A track belt on a washing robot is tensioned by drawing its idler axle along slots in two side plates. Each plate needs a post for the tension screw to pull against.

- The post stands on the flat face of a 3.42 mm steel plate, which has two tapped M4 holes 20 mm apart, square to the direction of pull. Button-head screws M4 × 8 are used, with heads 7.6 mm across.
- The M5 tension screw passes freely through the post, midway between those holes and 13 mm above the plate. Its head bears on the side away from the axle.
- Pull: 200 N.
- Outdoors, wet. The screw must be reached with a key from the end of the robot.
- 1200 a year.

The pull acts 13 mm above the plate and tries to tip the post toward the axle. A base 12 mm long in that direction puts its edge 6 mm from the M4 screws. They then hold 200 × 13 / 6 = 433 N, or 217 N each, which nearly five threads in the plate carry.

The post itself is 11 mm wide, which leaves 0.7 mm beside each screw head, and 18 mm high, which leaves 2.2 mm over the 5.5 mm cross hole. At the top of the foot it sees 1.8 N m, about 7 MPa. The foot is 30 mm wide and 4 mm thick, so an 8 mm screw just fills the plate's thread.

It is sawn from 6061 flat bar, with two steps milled and three holes drilled.

The part in build123d (millimetres):

```python
"""Tension post."""

from build123d import *

CLEAR = {3: 3.4, 4: 4.5, 5: 5.5, 6: 6.6, 10: 11}
POST_L = 12
POST_W = 11
POST_H = 18
POST_FOOT, POST_FOOT_T, POST_PITCH = 30, 4, 20
TENSION_OUT = 13
UP = (Align.CENTER, Align.CENTER, Align.MIN)
X, Y, Z = Vector(1, 0, 0), Vector(0, 1, 0), Vector(0, 0, 1)


def at(origin, axis=Z, across=None):
    """A place whose z points along axis, and whose x points along across."""
    axis = Vector(axis)
    return Location(Plane(origin, across or (Y if abs(axis.X) > 0.9 else X), axis))


POST_HOLES = [(0, side * POST_PITCH / 2) for side in (-1, 1)]

with BuildPart() as post:
    Box(POST_L, POST_FOOT, POST_FOOT_T, align=UP)
    Box(POST_L, POST_W, POST_H, align=UP)
    with Locations(*POST_HOLES):
        Hole(CLEAR[4] / 2)
    with Locations(at((0, 0, TENSION_OUT), X)):
        Cylinder(CLEAR[5] / 2, 2 * POST_L, mode=Mode.SUBTRACT)

result = post.part
```
